At the rear of a dry bath's lid, a hood holds the hinge shafts and a cable, and it is open underneath. This part closes it and turns with the lid through 105°.

From the middle of the hinge axis: the hood's outer cheeks are 97 mm apart. Two inner cheeks, 6.8 mm in radius about the axis, stand 43 mm to each side. Two screw bosses end level with the axis, 43 mm to each side and 11 mm ahead, and the lid's rear wall is 19 mm ahead. The fixed deck lies 10 mm below. On it stands a sill whose top is 5.2 mm below the axis, from 8.5 to 11.5 mm ahead. A sleeved cable about 5 mm thick drops through the deck 27 mm left of centre, just behind the axis, and already hangs from the lid when the part goes on. There is no load beyond handling. Yearly need: 2,000.

The cover swings close to a fixed deck, so its shape follows the axis. A half barrel of 9 mm radius never comes closer than 1 mm to the deck and also passes the sill. With a 2 mm wall its inside is 7 mm in radius and clears the inner cheeks by 0.2.

A flat, also 2 mm thick, runs forward from the barrel and stops 0.5 mm short of the lid's wall. It lies against the two bosses and has 3.2 mm holes for tapping screws. Their heads, 2.4 mm high, pass 0.8 mm above the sill when the lid is shut; small pockets in the barrel make room for them.

The part is 96.4 mm long, 0.3 mm clear at each end. A 12 mm slot, open to the rear, lets it slip over the cable. I mould it in PC-ABS V0 like any small visible cover, parted in its flat back, with one degree of draft.

The part in FreeCAD (millimetres):

```python
"""Hinge cover."""

from math import radians, sqrt, tan

import FreeCAD as App
import Part
from FreeCAD import Vector

DRAFT = 1
HINGE_Y = 179
LID_REAR = 160
KNUCKLE_X = 52.5
KNUCKLE_R = 9
KNUCKLE_WALL = 4
COVER_T = 2
COVER_SCREW = (43, 168)
CABLE_X, CABLE_W = -27, 12


def slab(size, y, z0, z1, draft, x=0):
    """A box that has its size at z0 and narrows toward z1."""
    wires = []
    for z in (z0, z1):
        inset = abs(z - z0) * tan(radians(draft))
        dx, dy = size[0] / 2 - inset, size[1] / 2 - inset
        wires.append(Part.makePolygon([
            Vector(x - dx, y - dy, z),
            Vector(x + dx, y - dy, z),
            Vector(x + dx, y + dy, z),
            Vector(x - dx, y + dy, z),
            Vector(x - dx, y - dy, z),
        ]))
    return Part.makeLoft(wires, True, True)


def boss(d, height):
    """A post that hangs from above: its free end is at z = 0."""
    return Part.makeCone(d / 2, d / 2 + height * tan(radians(DRAFT)), height)


def cover_section(x):
    """Half barrel and flat of the hinge cover, about the hinge's axis.

    +Y points to the bath's rear, away from the lid's wall: the points named
    front lie behind the axis,
    those named rear lie ahead of it.
    """
    r = KNUCKLE_R - COVER_T
    rear = -(HINGE_Y - LID_REAR - 0.5)
    front = Vector(x, KNUCKLE_R, 0)
    barrel_end = Vector(x, -sqrt(KNUCKLE_R**2 - COVER_T**2), -COVER_T)
    rear_bottom = Vector(x, rear, -COVER_T)
    rear_top = Vector(x, rear, 0)
    room_rear = Vector(x, -r, 0)
    room_front = Vector(x, r, 0)
    edges = [
        Part.Arc(front, Vector(x, 0, -KNUCKLE_R), barrel_end).toShape(),
        Part.LineSegment(barrel_end, rear_bottom).toShape(),
        Part.LineSegment(rear_bottom, rear_top).toShape(),
        Part.LineSegment(rear_top, room_rear).toShape(),
        Part.Arc(room_rear, Vector(x, 0, -r), room_front).toShape(),
        Part.LineSegment(room_front, front).toShape(),
    ]
    return Part.Face(Part.Wire(edges))


COVER_X = KNUCKLE_X - KNUCKLE_WALL - 0.3

screws = [(s * COVER_SCREW[0], COVER_SCREW[1] - HINGE_Y) for s in (-1, 1)]
cover = cover_section(-COVER_X).extrude(Vector(2 * COVER_X, 0, 0))
cover = cover.common(slab((2 * COVER_X, 60), 0, 0, -KNUCKLE_R - 1, DRAFT))
cover = cover.cut(slab((CABLE_W, 16), 8.5, -KNUCKLE_R - 1, 1, DRAFT, CABLE_X))
for x, y in screws:
    cover = cover.cut(Part.makeCylinder(1.6, COVER_T + 2, Vector(x, y, -COVER_T - 1)))
    pocket = boss(6, KNUCKLE_R)  # pockets for the heads
    pocket.Placement = App.Placement(
        Vector(x, y, -COVER_T), App.Rotation(Vector(1, 0, 0), 180)
    )
    cover = cover.cut(pocket)

result = cover
Part.show(result)
```
